This housing forms a robot's elbow and holds two drives. Datum: elbow axis, along x; y back, z up; x 0 on the forearm's roll axis.

- Elbow reducer: flange face at x 34, 107 mm flange, 67 mm pilot, ten M5 on 96 mm. The upper arm's face is at x 72.
- Elbow motor: face at x 16, 50 mm pilot, four M5 on 70 mm. Its cover, 80 mm high, takes four M4 at 108 x 46 mm on the same face.
- Roll axis along y at z 105. Its reducer: face at y -126, 50 mm pilot, eight M4 on 80 mm.
- Roll motor: 40 mm square, 100 mm long, 55.8 mm to the -x side, driving by belt; its plate and a bearing holder sit on a face at y 20.
- Cables enter by an M25 gland and pass along the roll axis. The elbow motor's leave again by an M16 gland, and an air hose ends at an M12 union, both in the floor.
- The upper arm's two 26 mm buffers, 42 mm either side of its centre line and 92 mm below the axis, need flat stops.
- Loads: 170 Nm peak, 31 kN on a stop.
- 1,000 a year.

The roll motor lies beside its axis, so the housing becomes a box 159 mm wide and 122 mm high, with a drum under it for the elbow drive. It is sand cast in A356 with one core for the box and one for the drum; such cavities would be slow to mill.

Walls are 6 mm. The drum is 136 mm across round a 109 mm reducer room, so 13.5 mm is left there. A cone leads forward to the roll reducer and widens toward the box, where bending is greatest.

Inside, a bulkhead 10 mm thick at its milled lands carries motor plate and bearing holder on one face. The motor's shaft takes its direction from this face, but the large pulley's tube takes its own from the roll reducer and the holder's one bearing, so the face must be milled square to the roll axis to keep the two parallel. The tube stops against the roll reducer's input, so the 146 mm from this face to that reducer's face sets whether the belt runs in line. Windows in it let the belt through and a finger reach it. Flat pads beside the drum meet the buffers. The back stays open for assembly and takes a screwed cover.

The model, in FreeCAD:

```python
"""Elbow box."""

import math
import FreeCAD as App
import Part
from FreeCAD import Vector

J4_UP = 105
DRAFT = 1.2
SLOPE = math.tan(math.radians(DRAFT))
LEAD_IN = 0.5
PITCH = {4: 0.7, 5: 0.8, 8: 1.25}
WAYS = {"+X": Vector(1, 0, 0), "-X": Vector(-1, 0, 0), "+Y": Vector(0, 1, 0),
        "-Y": Vector(0, -1, 0), "+Z": Vector(0, 0, 1), "-Z": Vector(0, 0, -1)}


def spot(axis, at, u=0, v=0):
    """A point in the plane square to an axis; its u and v are the other two axes in order."""
    return {"X": Vector(at, u, v), "Y": Vector(u, at, v), "Z": Vector(u, v, at)}[axis]


def ring(circle, count, start=0, centre=(0, 0)):
    turns = [math.radians(start + 360 * k / count) for k in range(count)]
    return [(centre[0] + circle / 2 * math.cos(a), centre[1] + circle / 2 * math.sin(a)) for a in turns]


def grid(du, dv, centre=(0, 0)):
    return [(centre[0] + i * du / 2, centre[1] + j * dv / 2) for i, j in ((1, 1), (-1, 1), (-1, -1), (1, -1))]


def belt_centres(length, small, large):
    free = length - BELT_PITCH * (small + large) / 2
    return (free + math.sqrt(free ** 2 - 2 * (BELT_PITCH * (large - small) / math.pi) ** 2)) / 4


M400_PILOT = 50
M400_BOLTS = ring(70, 4, 45)
R3_PILOT = 67
R3_CASE_BOLTS = ring(96, 10)
R4_RING_D = 90
R4_PILOT = 50
R4_CASE_BOLTS = ring(80, 8, 22.5)
GREASE_WAY = 4
DRUM_RIGHT = 71
ARM_WIDE = 130
ELBOW_LEFT = -89
ELBOW_RIGHT = 70
ELBOW_BOTTOM = 43
ELBOW_TOP = 165
ELBOW_FRONT = -46
ELBOW_BACK = 130
ELBOW_EDGE, ELBOW_WALL = 15, 6
REBATE = (43, 65)  # the rear buffer stops against its roof
J3_DRUM_D, J3_MOTOR_FACE, R3_SEAT, R3_ROOM = 136, 16, 34, 109
J4_AT, NOSE_END, NOSE_R, CONE_R, CONE_END, CONE_BLEND = (0, J4_UP), -126, 48, 56, -74, 10
NOSE_WALL, TUNNEL_D = 16, 70
BULKHEAD, BULKHEAD_FACE, BELT_WINDOW, FINGER_WINDOW = 10, 20, 42, (38, 58)
BELT_PITCH = 3
J4_BELT = 210
PULLEY_TEETH = 25
J4_TEETH = 40
J4_MOTOR_AT = (-belt_centres(J4_BELT, PULLEY_TEETH, J4_TEETH), J4_UP)
MOTOR_PLATE_BOLTS = (15, 58)
HOLDER_D = 94
HOLDER_SCREWS = ring(83, 6, -60)[:3]
ELBOW_GLAND_AT, ELBOW_BRANCH_AT, ELBOW_AIR_AT = (96, 108), (8, 96), (-24, 96)
LABEL, LABEL_AT, TOP_LABEL, TOP_LABEL_AT = (14, 78), (82, 102), (44, 24), (-4, -12)
COVER_SCREWS = [(-76, 152), (57, 152), (-76, 56), (57, 78)]
# way the face looks, its place on that axis, points, diameter, depth, blind, counterbore (diameter, depth)
ELBOW_HOLES = {
    "J3 reducer bolts": ("+X", R3_SEAT, R3_CASE_BOLTS, 5, 12, True),
    "conduit gland": ("+X", ELBOW_RIGHT, [ELBOW_GLAND_AT], 25, 11, False, (36, 3)),
    "J3 motor screws": ("-X", J3_MOTOR_FACE, M400_BOLTS, 5, 10, True),
    "J3 cover screws": ("-X", J3_MOTOR_FACE, grid(108, 46), 4, 9, True),
    "side accessory screw": ("-X", ELBOW_LEFT, [(2, 93)], 4, ELBOW_WALL + 1, False, (9, 1)),
    "top accessory screws": ("+Z", ELBOW_TOP, [(-54, 2), (46, 2)], 6, ELBOW_WALL + 1, False, (12, 1)),
    "branch gland": ("-Z", ELBOW_BOTTOM, [ELBOW_BRANCH_AT], 16, 9, False, (25, 2.5)),
    "air union": ("-Z", ELBOW_BOTTOM, [ELBOW_AIR_AT], 12, 9, False, (25, 2.5)),
    "grease plug": ("-Z", -J3_DRUM_D / 2, [(25, 0)], 8, 10, True),
    "grease way": ("-Z", -J3_DRUM_D / 2, [(25, 0)], GREASE_WAY + 2, (J3_DRUM_D - M400_PILOT) / 2 + 1),
    "J4 reducer bolts": ("-Y", NOSE_END, [(u, v + J4_UP) for u, v in R4_CASE_BOLTS], 4, 12, True),
    "motor plate screws": ("+Y", BULKHEAD_FACE, grid(*MOTOR_PLATE_BOLTS, J4_MOTOR_AT), 4, BULKHEAD),
    "holder screws": ("+Y", BULKHEAD_FACE, [(u, v + J4_UP) for u, v in HOLDER_SCREWS], 4, BULKHEAD),
    "cover screws": ("+Y", ELBOW_BACK, COVER_SCREWS, 4, 9, True)}


def outline(axis, at, corners):
    """The closed wire round corners of (u, v, radius), in the plane square to an axis."""
    rounds = []
    for i, (u, v, radius) in enumerate(corners):
        corner = spot(axis, at, u, v)
        back = (spot(axis, at, *corners[i - 1][:2]) - corner).normalize()
        on = (spot(axis, at, *corners[(i + 1) % len(corners)][:2]) - corner).normalize()
        half = back.getAngle(on) / 2
        reach = radius / math.tan(half)
        middle = corner + (back + on).normalize() * (radius / math.sin(half) - radius)
        rounds.append((corner + back * reach, middle, corner + on * reach))
    edges = []
    for last, this in zip(rounds[-1:] + rounds[:-1], rounds):
        if (this[0] - last[2]).Length > 1e-6:
            edges.append(Part.LineSegment(last[2], this[0]).toShape())
        if (this[2] - this[0]).Length > 1e-6:
            edges.append(Part.Arc(*this).toShape())
    return Part.Wire(edges)


def shrunk(corners, inset):
    """An outline of square corners, counterclockwise, with every side moved inward."""
    moved = []
    for i, (u, v, radius) in enumerate(corners):
        last, following = corners[i - 1], corners[(i + 1) % len(corners)]
        a = Vector(u - last[0], v - last[1], 0).normalize()
        b = Vector(following[0] - u, following[1] - v, 0).normalize()
        turn = a.x * b.y - a.y * b.x  # -1 in an inner corner, whose round grows
        moved.append((u - inset * (a.y + b.y), v + inset * (a.x + b.x), radius - inset * turn if radius else 0))
    return moved


def window(u0, u1, v0, v1, radius=0):
    return [(u0, v0, radius), (u1, v0, radius), (u1, v1, radius), (u0, v1, radius)]


def pad(size, centre=(0, 0), radius=0):
    return [(u, v, radius) for u, v in grid(*size, centre)]


def rod(axis, d, start, end, centre=(0, 0)):
    return Part.makeCylinder(d / 2, end - start, spot(axis, start, *centre), WAYS["+" + axis])


def slab(corners, axis, start, end):
    return Part.Face(outline(axis, start, corners)).extrude(WAYS["+" + axis] * (end - start))


def drafted(corners, *ends):
    """An extrusion along y that narrows from the parting at y = 0 toward each end."""
    halves = [Part.makeLoft([outline("Y", 0, corners), outline("Y", end, shrunk(corners, abs(end) * SLOPE))], True, True)
              for end in ends]
    solid = halves[0]
    for half in halves[1:]:
        solid = solid.fuse(half)
    return solid


def turned(way, origin, profile):
    """Revolves a profile of (diameter, place along the axis)."""
    out = Vector(0, 1, 0) if way.x else Vector(1, 0, 0)
    points = [origin + out * (d / 2) + way * t for d, t in profile]
    return Part.Face(Part.makePolygon(points + points[:1])).revolve(origin, way, 360)


def seat(axis, d, mouth, floor, centre=(0, 0)):
    """A bored seat with a lead-in at its mouth."""
    along = math.copysign(LEAD_IN, floor - mouth)
    profile = [(0, mouth), (d + 2 * LEAD_IN, mouth), (d, mouth + along), (d, floor), (0, floor)]
    return turned(WAYS["+" + axis], spot(axis, 0, *centre), profile)


def drill(way, at, points, d, depth, blind=False, bore=None):
    """The tools for a pattern of holes; a blind one is tapped, its core drilled two pitches deeper."""
    profile = [(0, 0)]
    if bore:
        profile += [(bore[0], 0), (bore[0], -bore[1]), (d, -bore[1])]
    else:
        profile += [(d, 0)]
    profile += [(d, -depth)]
    if blind:
        core, drilled = round(d - PITCH[d] + 0.01, 1), depth + 2 * PITCH[d]
        profile += [(core, -depth), (core, -drilled), (0, -drilled - 0.3 * core)]
    else:
        profile += [(0, -depth)]
    return [turned(WAYS[way], spot(way[1], at, *p), profile) for p in points]


def notch(axis, at, floor, point, wide=3, long=8):
    """A slot running from its point along u and out over the edge."""
    u, v = point
    return slab(window(u - wide / 2, u + long + wide / 2, v - wide / 2, v + wide / 2, wide / 2), axis, at, floor)


def elbow_outline(inset=0):
    x, z = REBATE
    return shrunk([(ELBOW_LEFT, ELBOW_BOTTOM, ELBOW_EDGE), (x, ELBOW_BOTTOM, 12), (x, z, 2), (ELBOW_RIGHT, z, ELBOW_EDGE),
                   (ELBOW_RIGHT, ELBOW_TOP, ELBOW_EDGE), (ELBOW_LEFT, ELBOW_TOP, ELBOW_EDGE)], inset)


def elbow_nose():
    """The cone that carries the J4 reducer, blended into the front of the box."""
    skirt = CONE_R + 0.9 * CONE_BLEND
    half = outline("Z", J4_UP, [
        (0, NOSE_END, 0), (NOSE_R, NOSE_END, 0), (NOSE_R + 1.5, CONE_END - 2, 0), (NOSE_R + 3.5, CONE_END, 0),
        (CONE_R, ELBOW_FRONT, CONE_BLEND), (skirt, ELBOW_FRONT, 0), (skirt + 2, ELBOW_FRONT + 6, 0), (0, ELBOW_FRONT + 6, 0)])
    nose = Part.Face(half).revolve(Vector(0, 0, J4_UP), Vector(0, 1, 0), 360)
    return nose.common(drafted(elbow_outline(0.5), NOSE_END))


def rear_pad():
    """The rear buffer's pad. The draft uses up the rounds of its lower corners at `tip`; its top is buried in the box."""
    left, right, bottom, top = REBATE[0] + 6, ELBOW_RIGHT - 0.5, REBATE[1] - 0.5, 84
    radius, end = 2, 104
    tip = radius / SLOPE
    middle = slab([(0, bottom, 0), (tip, bottom + radius, 0), (tip, top, 0), (0, top, 0)], "X", left + radius, right - radius)
    across = slab([(left, 0, 0), (right, 0, 0), (right - radius, tip, 0), (left + radius, tip, 0)], "Z", bottom + radius, top)
    sharp = window(left, right, bottom, top)
    beyond = Part.makeLoft([outline("Y", tip, shrunk(sharp, radius)), outline("Y", end, shrunk(sharp, end * SLOPE))], True, True)
    corners = []
    for x, way in ((left + radius, "+Y"), (right - radius, "-Y")):
        centre = Vector(x, 0, bottom + radius)
        wedge = Part.makePolygon([centre, centre - Vector(0, 0, radius), centre + Vector(0, tip, 0), centre])
        corners.append(Part.Face(wedge).revolve(centre, WAYS[way], 90))
    return middle.multiFuse([across, beyond] + corners).removeSplitter()


def elbow_skin():
    drum = drafted(window(J3_MOTOR_FACE - 3, DRUM_RIGHT + 3, -J3_DRUM_D, J3_DRUM_D), -J3_DRUM_D, J3_DRUM_D)
    drum = drum.common(rod("X", J3_DRUM_D, 0, DRUM_RIGHT))
    skin = drafted(elbow_outline(), ELBOW_FRONT, ELBOW_BACK)
    skin = skin.makeFillet(4, [e for e in skin.Edges if e.CenterOfMass.y < ELBOW_FRONT + 0.01])
    lug = drafted(window(REBATE[0] - 9, ELBOW_RIGHT - 4, 40, 84, 5), -104, 44)  # the front buffer's lug
    for solid in (elbow_nose(), drum, lug, rear_pad()):
        skin = skin.fuse(solid)
    return skin.removeSplitter()


def elbow_room():
    room = drafted(elbow_outline(ELBOW_WALL), ELBOW_FRONT + 8, ELBOW_BACK)
    kept = [
        slab(window(-100, 100, 0, 200), "Y", BULKHEAD_FACE - BULKHEAD, BULKHEAD_FACE - 2),
        rod("Y", HOLDER_D - 2, BULKHEAD_FACE - 2, BULKHEAD_FACE, J4_AT),
        slab(window(J4_MOTOR_AT[0] - 13, 0, J4_UP - 35, J4_UP + 35, 5), "Y", BULKHEAD_FACE - 2, BULKHEAD_FACE)]
    for x, z in COVER_SCREWS:
        kept.append(slab(pad((30, 30), (x + math.copysign(9, x), z + math.copysign(9, z - J4_UP)), 6), "Y", ELBOW_BACK - 16, ELBOW_BACK))
    kept.append(rod("X", R3_ROOM + 14, R3_SEAT - 10, ELBOW_RIGHT))
    kept.append(rod("X", 42, ELBOW_RIGHT - 11, ELBOW_RIGHT, ELBOW_GLAND_AT))
    for solid in kept:
        room = room.cut(solid)
    for opening in (
            rod("Y", TUNNEL_D + 6, NOSE_END + NOSE_WALL, ELBOW_FRONT + 9, J4_AT),
            slab(window(J4_MOTOR_AT[0] - 19, 0, J4_UP - BELT_WINDOW / 2, J4_UP + BELT_WINDOW / 2, 10), "Y", 0, BULKHEAD_FACE + 5),
            slab(pad(FINGER_WINDOW, (-FINGER_WINDOW[0] / 2, J4_UP), 8), "Y", 0, BULKHEAD_FACE + 5)):
        room = room.fuse(opening)
    return room.removeSplitter()


box = elbow_skin().cut(elbow_room())
for tool in (
        slab(window(-J3_DRUM_D, J3_DRUM_D, -J3_DRUM_D, ELBOW_BOTTOM - 1), "X", 0, J3_MOTOR_FACE),
        seat("X", R3_ROOM, DRUM_RIGHT, R3_SEAT),
        seat("X", R3_PILOT, R3_SEAT, R3_SEAT - 3.5),
        rod("X", M400_PILOT, J3_MOTOR_FACE, R3_SEAT),
        seat("Y", R4_PILOT, NOSE_END, NOSE_END + NOSE_WALL, J4_AT),
        rod("Y", TUNNEL_D, 0, BULKHEAD_FACE, J4_AT),
        slab(pad(LABEL, LABEL_AT, 5.5), "X", ELBOW_LEFT, ELBOW_LEFT + 2.5),
        slab(pad(TOP_LABEL, TOP_LABEL_AT, 5.5), "Z", ELBOW_TOP - 1.2, ELBOW_TOP),
        notch("X", DRUM_RIGHT, DRUM_RIGHT - 7, (ARM_WIDE / 2 - 1, 0)),
        notch("Y", NOSE_END, NOSE_END + 7, (R4_RING_D / 2 + 1.5, J4_UP))):
    box = box.cut(tool)
for holes in ELBOW_HOLES.values():
    for tool in drill(*holes):
        box = box.cut(tool)

result = box.removeSplitter()
Part.show(result)
```
